An underwater vehicle's control flap is turned by a push link. This arm joins the link to the flap's shaft.

- Shaft: 15.875 mm diameter. A 5 by 24 mm spring pin crosses it and must lock the arm to it.
- Link: its pivot is a shoulder screw with an M6 thread, 50 mm from the shaft's axis. The arm holds the thread.
- The arm stands up through a slot in a fixed plate. The slot is 13 mm wide and 38.5 mm long, centred over the shaft. The plate's faces are 12.7 and 20.6 mm above the shaft's axis.
- Travel is 20 degrees each way. The arm itself must meet the slot's ends between 21 and 23 degrees, as the stop.
- Greatest torque: 55 N m, when the drive's overload pin lets go.
- Immersed in seawater.
- Eight a year.

The arm doubles as the travel stop, so its outline follows from the slot. A hub of 12.5 mm radius and an end of 8 mm radius, joined by tangents, bring the flank against the slot's end at about 22 degrees.

It is laser-cut from 9.53 mm 316 plate, which leaves 1.7 mm each side in the slot. The 15.9 mm bore is reamed for a close fit on the shaft, and the far end is tapped M6.

The cross pin runs square to the arm through the middle of the plate. At 55 N m it presses on each hub wall with about 2.8 kN over 5 × 4 mm, near 140 MPa against a yield of 205. That sets the hub's wall.

The arm is less stressed. The link's pull has 1,100 N square to the arm, 37.5 mm from the hub's edge: 41 N m on 826 mm³, or 50 MPa.

The model, in OpenSCAD:

```openscad
// Lever, lying flat: the shaft's axis is z, and y points up through the slot.

$fn = 96;

LEAD_IN = 0.5;
FLAP_PIN_D = 5;
LEVER_T = 9.53;
LEVER_L = 50;
LEVER_HUB = 12.5;
LEVER_END = 8;
LEVER_BORE = 15.9;
END_HOLE_D = 6;
eps = 0.01;

module pocket(d, depth) {
    translate([0, 0, -depth])
        cylinder(d = d, h = depth + eps);
}

// A bore with a lead-in at its mouth.
module seat(d, depth, lead_in = LEAD_IN) {
    pocket(d, depth);
    translate([0, 0, -lead_in])
        cylinder(r1 = d / 2, r2 = d / 2 + lead_in + eps, h = lead_in + eps);
}

// Two round ends on the y axis, joined by their tangents.
module arm_outline(hub, end, length) {
    hull() {
        circle(hub);
        translate([0, length])
            circle(end);
    }
}

module lever(hub = LEVER_HUB, length = LEVER_L, bore = LEVER_BORE, pin = FLAP_PIN_D) {
    difference() {
        linear_extrude(LEVER_T)
            arm_outline(hub, LEVER_END, length);
        translate([0, 0, LEVER_T])
            seat(bore, LEVER_T + eps);
        translate([0, length, -eps])
            cylinder(d = END_HOLE_D, h = LEVER_T + 2 * eps);
        translate([0, 0, LEVER_T / 2])
            rotate([90, 0, 90])
                cylinder(d = pin, h = 2 * hub + 2, center = true);
    }
}

lever();
```
